A crank opens a lid by pushing a post on the lid's swinging side plate, and this is the post. It stands on the inner face of a 5 mm steel plate. The crank, 5 mm thick, runs parallel to that plate, between 17 and 22 mm from it, and its flat finger meets the post 6 mm from the post's axis. At a stall one post may take the whole 152 N. Outside the plate only 1.5 mm are free to the housing. The yearly need is 400.

The finger's place fixes the radius at 6 mm, and the crank's far face the length at 22. That makes a plain cylinder of bright C45 bar, faced and tapped on the lathe; the finger rubs only lightly, so it isn't hardened.

The load acts 19.5 mm from the plate, so it bends the foot with 152 x 19.5 = 2,960 N mm. Across a 12 mm bar with an M5 hole that is only 18 MPa. The joint matters more: about the foot's edge, 6 mm out, the screw must hold roughly 500 N, well within reach of an M5. The thread is 9 mm deep, and its countersunk screw comes through the plate from outside, where no head may stand proud. A 0.4 mm chamfer at the free end helps the crank past in assembly.

CAD program (build123d, mm):

```python
"""Dog: the post, upside down. Its tapped foot meets the plate at z = 0, and its free end is at z = -22."""

from build123d import *

PITCH = {2.5: 0.45, 3: 0.5, 4: 0.7, 5: 0.8, 6: 1.0}
TAPPED = {2.5: 7.5, 3: 7, 4: 8, 5: 9, 6: 8.5}  # usual depth of a blind thread
LEAD_IN = 0.4
HANG = (Align.CENTER, Align.CENTER, Align.MAX)
CRANK_X = 74
ARM_X = 80
ARM_T = 6
GUIDE_H = 10
CARRIER_X = ARM_X + ARM_T + GUIDE_H
DOG_D = 12


def core_depth(size, depth):
    """Full-diameter depth of the tap drill under a blind thread."""
    return depth + 2 * PITCH[size]


def blind_thread(size, depth=None):
    """A tapped hole at the current locations: the thread at its major diameter, and the tap drill below it."""
    depth = depth or TAPPED[size]
    Cylinder(size / 2, depth, align=HANG, mode=Mode.SUBTRACT)
    Cylinder((size - PITCH[size]) / 2, core_depth(size, depth), align=HANG, mode=Mode.SUBTRACT)


DOG_L = CARRIER_X - CRANK_X

with BuildPart() as dog:
    Cylinder(DOG_D / 2, DOG_L, align=HANG)
    chamfer(dog.edges().sort_by(Axis.Z)[0], LEAD_IN)
    blind_thread(5)

result = dog.part
```
